On top of a flight remote, two folding antennas lie flat or stand upright. This part joins one antenna to the remote's wall. One design serves both sides, the second turned over. Distances are from the antenna's pivot axis.

- Remote wall: outer face 6.8 mm below the pivot, 1.3 mm thick. It leans with its draft, so that its inner face reaches 8.2 mm below the pivot at the window's edges. Window 6.1 mm wide and 4.0 mm high, split at mid-height between two shells that close round the part.
- Antenna fork: gap 4.1 mm, end rounded and 3.7 mm beyond the pivot. Pin 2.0 mm, fixed in the fork.
- An O-ring, 2 mm bore and 1 mm cord, goes in the gap round the pin and gives the friction.
- When the antenna stands upright, a web of the fork comes down beside the pivot, 2.65 to 3.7 mm out, ending level with it. It must stop there.
- Folded by hand. 200,000 a year.

The shells close round this part, so it can be trapped like a button, with no screw or glue. A neck 6 mm wide lies in the window. It is 3.9 mm high, 0.1 mm less than the window. If it were as high as the window itself, a neck moulded slightly high would hold the shells apart at their seam. A plate 16 mm wide and about 1.5 mm thick covers the window from outside, and a flange 10 mm wide sits behind the wall. They stand 1.50 mm apart, and the wall with its lean takes up 1.40 mm, which leaves 0.1 mm of play. With the flange's face 0.06 mm nearer to the wall, only about 0.04 mm would be left. The mouldings can vary by more than that, and the part would then jam on the wall.

The tongue that enters the fork is 3.3 mm thick. In the 4.1 mm gap that leaves 0.8 mm for the 1 mm O-ring, which is squeezed by a fifth and holds the antenna where it is put. The tongue is set off-centre, to make that room on one side. Its bore is 2.1 mm, so the pin turns freely in it.

Beside the tongue a heel rises almost to the level of the pivot, out to 3.7 mm. The fork's web lands on it when the antenna is upright.

It is moulded in ABS, gated at the inner flange.

The part in FreeCAD (millimetres):

```python
"""Antenna base. About the antenna's pivot; its neck lies in the remote's wall.
y points up from the wall to the pivot; z runs along the pin, and the window's height lies along it."""

import math
import FreeCAD as App
import Part
from FreeCAD import Vector

DRAFT = 1.0  # outer walls
REMOTE_WALL = 1.3
REMOTE_EDGE = [(33, -38, 50), (62, -44.3, 10), (80.5, -29, 14), (84.6, -15.5, 16), (75.5, 23, 30), (62.5, 42.3, 23)]
ANTENNA = (39.3, 49.1)
ANTENNA_R = 3.7
TONGUE_Z = (-2.0, 1.3)


def tan(degrees):
    return math.tan(math.radians(degrees))


def corner(x, y, z, r, start):
    """A quarter round about (x, y), counterclockwise from the angle start."""
    angles = [math.radians(start + a) for a in (0, 45, 90)]
    return Part.Arc(*[Vector(x + r * math.cos(a), y + r * math.sin(a), z) for a in angles]).toShape()


def rounded_rect(x0, x1, y0, y1, r, z, inset=0):
    """A closed wire with rounded corners, moved inward by inset."""
    arcs = [corner(x1 - r, y1 - r, z, r - inset, 0),
            corner(x0 + r, y1 - r, z, r - inset, 90),
            corner(x0 + r, y0 + r, z, r - inset, 180),
            corner(x1 - r, y0 + r, z, r - inset, 270)]
    edges = []
    for this, following in zip(arcs, arcs[1:] + arcs[:1]):
        edges += [this, Part.makeLine(this.Vertexes[-1].Point, following.Vertexes[0].Point)]
    return Part.Wire(edges)


def both_ways(x0, x1, y0, y1, r, half):
    """A flat piece that is moulded in two halves about z = 0."""
    levels = [(-half, half * tan(DRAFT)), (0, 0), (half, half * tan(DRAFT))]
    return Part.makeLoft([rounded_rect(x0, x1, y0, y1, r, z, inset) for z, inset in levels], True, True)


wall = REMOTE_EDGE[-1][1] - ANTENNA[1]

# tongue, with a rounded top
z0, z1 = TONGUE_Z
r = 2.45
sides = Part.makePolygon([Vector(x, y, z0) for x, y in [
    (-2.5, 2.5 - r), (-2.5, -0.03), (-ANTENNA_R, -0.03), (-ANTENNA_R, wall + 1), (2.5, wall + 1), (2.5, 2.5 - r)]])
top = [corner(2.5 - r, 2.5 - r, z0, r, 0),
       Part.makeLine(Vector(2.5 - r, 2.5, z0), Vector(r - 2.5, 2.5, z0)),
       corner(r - 2.5, 2.5 - r, z0, r, 90)]
tongue = Part.Face(Part.Wire(sides.Edges + top)).extrude(Vector(0, 0, z1 - z0))

plate = both_ways(-8, 8, wall + 0.02, wall + 1.5, 0.5, 4)
# neck, 0.1 lower than the window, so that the shells meet at their seam
neck = Part.makeBox(6, 2.5, 3.9, Vector(-3, wall - 2, -1.95))
# flange, with 0.1 of play on the leaning wall
flange = Part.makeBox(10, 1.3 - 0.18, 4, Vector(-5, wall - REMOTE_WALL - 1.3, -2))

base = tongue.multiFuse([plate, neck, flange])
base = base.cut(Part.makeCylinder(2.1 / 2, 6, Vector(0, 0, -3)))

result = base.removeSplitter()
Part.show(result)
```
